- Holds thin cables where they pass through a wall inside a robot's forearm, so that movement on one side does not tug at the plugs on the other.
- Wall: cast aluminium, 10 mm thick, with a plain Ø20 hole; its centre is the datum.
- Cables: Ø4, square to the wall, at 4 mm either side of the centre. At one of the three places only one cable is fitted.
- The cables already have plugs or lugs on, so they cannot be threaded through endwise.
- Load: the light pull of a loose cable coil. Some grease.
- Three per robot, 900 a year.

The pull is light, so friction is enough and no screws are needed. A disc of nitrile rubber, cut by laser from 10 mm sheet, fills the wall's thickness. It is Ø21 for the Ø20 hole and stays in by its own squeeze.

Each cable has a 3.6 mm hole, 0.4 under its size, 4 mm from the centre. Since the plugs are already on, a 1 mm slit runs from each hole to the rim, and the cable is pushed in sideways.

Pressing the disc home shortens its rim by about 3 mm, more than the two slits together, so they close on the cables. Where only one cable runs, the second hole stays empty, and one shape serves all three places.

CAD program (build123d, mm):

```python
"""Lead clamp. Grips a wrist motor's two leads, or the earth lead, in the forearm's wall; each is pushed through a slit into its hole."""

from build123d import *

LEAD_GRIP = 0.4
LEAD_D = 4
LEAD_CLAMP_D, LEAD_CLAMP_T, LEAD_CLAMP_PRESS, LEAD_PITCH, LEAD_SLIT = 20, 10, 1, 8, 1

with BuildPart() as clamp:
    with BuildSketch():
        Circle((LEAD_CLAMP_D + LEAD_CLAMP_PRESS) / 2)
        with PolarLocations(LEAD_PITCH / 2, 2, 90):
            Circle((LEAD_D - LEAD_GRIP) / 2, mode=Mode.SUBTRACT)
            Rectangle(LEAD_CLAMP_D, LEAD_SLIT, align=(Align.MIN, Align.CENTER), mode=Mode.SUBTRACT)
    extrude(amount=LEAD_CLAMP_T)

result = clamp.part
```
